Design the panel behind a chiller's air filter; it must let air into the fins only. Datum: bench, front edge, mid-width; x right, y back, z up.

- Filter: 8 thick, back face at x 90, 125 × 236, centred on y 98, z 156. The case wall round it has its inner face at x 96.5 and an opening of 134 × 246 on the same centre.
- Fins: ends at x 88.5, y 27.5 to 74.5 and 109.5 to 156.5, in rows 37.5 high centred on z 68, 115, 162, 209, 256.
- Heat sink: M3 threads at y 105.75, z 68, 162, 256.
- Floor: top at z 7.5, M3 clearance holes at x 78.5, y 65 and 119; 6.3 mm nuts at x 89, y 51 and 146.
- Door: two 14 wide tongues rest at z 32.7, y 58 and 138; M3 thumb screw at y 98, z 291.
- Case wall: M3 screw at y 135, z 301.
- A lug: y below 50, z above 295.

2,000 a year.

Ten windows face the ten fin packs, and the rest of the sheet blocks air that would pass beside them. I use 1.5 mm 5052 aluminium, laser-cut and bent.

The windows are 37.5 mm high like the fins; the top pair is cut to 33.75 mm, and the front column is 34.5 mm wide against 44.5 mm behind. The filter then overlaps every window, and little air slips round its edge.

A rim on three sides turns out and closes on the case wall. The top edge falls 32 mm towards the front to pass under the lug.

Below, three feet turn inward, with gaps round the floor's nuts; the middle one takes both floor screws in clinch nuts. Two slots of 15.5 × 7 mm receive the tongues. The thumb screw has a clinch nut, and an 8 mm standoff meets the wall's screw. The three heat sink screws are countersunk, so the filter lies flat.

The part in CadQuery (millimetres):

```python
"""Inlet plate. Backs the filter and lets air into the fin packs only. Its rims close on the cover round the door.
The origin lies at x 28.5, y 92, z 162 of the brief's datum; the axes are the same."""

from math import cos, radians, sqrt, tan
import cadquery as cq

DOWN, LEFT, RIGHT = cq.Vector(0, 0, -1), cq.Vector(-1, 0, 0), cq.Vector(1, 0, 0)
BOTH = (-1, 1)
T, BEND_R = 1.5, 1.5
BEND = T + BEND_R
M3_CLEAR = 3.4
M3_CLINCH = 4.2
FLUSH_HEAD = 5.5  # countersink for small-head M3 screws, which leaves a land in the sheet
BOTTOM = 4
BASE_T = 2
BASE_Z = BOTTOM + T
FLOOR = BASE_Z + BASE_T
UPPER_ROW = 301
FAN_Y = 92
MID_Z = 156
DOOR_Y = 98
DOOR_W = 128
DOOR_H = 240
THUMB_Z = 291
TONGUE_X = 40
TONGUE_DIP = 20
FILTER_T = 8
TONGUE_SLOT = (15.5, 7)
MODULE_T = 4
MODULE_PITCH = 47
MODULE_ROWS = 5
SINK_L = 120
SINK_H = 248
SINK_T = 7.5
FIN_PITCH = 2.5
FIN_H = 47
FIN_COUNT = 16
FIN_L = SINK_L
PLATE_T = 12
SINK_FACE = PLATE_T / 2 + MODULE_T
CORE_Z = MID_Z + 6  # height of the middle fin row
SHROUD_HALF = SINK_FACE + SINK_T + FIN_H + 0.5
FOOT_W = 70
FOOT_LEG = 15
RIM_OUT = 8
MODULE_ZS = [(k - (MODULE_ROWS - 1) / 2) * MODULE_PITCH for k in range(MODULE_ROWS)]
STAY_Y = 135


def flange(edge, out, toward, width, leg):
    """A bend and its straight leg. edge: the middle of the sheet's edge, on the inside of the bend."""
    plane = cq.Plane(origin=edge + toward * BEND_R, xDir=toward * -1, normal=out.cross(toward))
    mid = sqrt(0.5)
    return (
        cq.Workplane(plane)
        .moveTo(BEND_R, 0)
        .lineTo(BEND, 0)
        .threePointArc((BEND * mid, BEND * mid), (0, BEND))
        .lineTo(-leg, BEND)
        .lineTo(-leg, BEND_R)
        .lineTo(0, BEND_R)
        .threePointArc((BEND_R * mid, BEND_R * mid), (BEND_R, 0))
        .close()
        .extrude(width / 2, both=True)
    )


x, y, low, door_z = FIN_L / 2, DOOR_Y - FAN_Y, FLOOR + BEND - CORE_Z, MID_Z - CORE_Z
near, dip, half = SINK_FACE + SINK_T + 2, radians(TONGUE_DIP), DOOR_W / 2 + RIM_OUT
ledge = door_z + BEND - DOOR_H / 2 - BEND / cos(dip) - (FILTER_T + T - BEND_R) * tan(dip) - 0.25
outline = [(y + half, low), (y + half, SINK_H / 2 + 32), (y - half, SINK_H / 2), (y - half, low)]  # the top falls to pass under the bezel's lug

sheet = cq.Workplane("YZ", origin=(x, 0, 0))
part = sheet.polyline(outline).close().extrude(T)

for s in BOTH:
    far = min(DOOR_W / 2 - 4 + s * y, SHROUD_HALF - 1)
    for z in MODULE_ZS:
        foot = z - (FIN_COUNT - 1) * FIN_PITCH / 2
        head = min(z + (FIN_COUNT - 1) * FIN_PITCH / 2, door_z + DOOR_H / 2 - 5)
        window = (
            cq.Workplane("YZ", origin=(x, 0, 0))
            .center(s * (near + far) / 2, (foot + head) / 2)
            .rect(far - near, head - foot)
            .extrude(T)
            .edges("|X")
            .fillet(2)
        )
        part = part.cut(window)

tongue_slots = (
    cq.Workplane("YZ", origin=(x, 0, 0))
    .pushPoints([(y + s * TONGUE_X, ledge + TONGUE_SLOT[1] / 2) for s in BOTH])
    .rect(*TONGUE_SLOT)
    .extrude(T)
)
part = part.cut(tongue_slots)

rim = [cq.Vector(x + T, *point) for point in outline]
for a, b in zip(rim, rim[1:]):
    part = part.union(flange((a + b) * 0.5, (b - a).cross(RIGHT).normalized(), RIGHT, (b - a).Length - BEND, FILTER_T - BEND))
for a, b in ((y - half, -46), (-36, 49), (59, y + half)):  # feet, between the base's nuts
    part = part.union(flange(cq.Vector(x, (a + b) / 2, low), DOWN, LEFT, b - a, FOOT_LEG))

# clinch holes: the thumb screw's nut and the stay's standoff in the sheet, two nuts in the feet
sheet_holes = (
    cq.Workplane("YZ", origin=(x, 0, 0))
    .pushPoints([(y, THUMB_Z - CORE_Z), (STAY_Y - FAN_Y, UPPER_ROW - CORE_Z)])
    .circle(M3_CLINCH / 2)
    .extrude(T)
)
foot_holes = (
    cq.Workplane("XY", origin=(0, 0, low - BEND))
    .pushPoints([(x - 10, s * (FOOT_W / 2 - 8)) for s in BOTH])
    .circle(M3_CLINCH / 2)
    .extrude(T)
)
part = part.cut(sheet_holes).cut(foot_holes)

part = (
    part.copyWorkplane(cq.Workplane("YZ", origin=(x + T, 0, 0)))
    .pushPoints([(SINK_FACE + SINK_T / 2, z) for z in MODULE_ZS[::2]])  # the rear heat sink only: the front one must stay free to move
    .cskHole(M3_CLEAR, FLUSH_HEAD, 90, T)
)

result = part
```
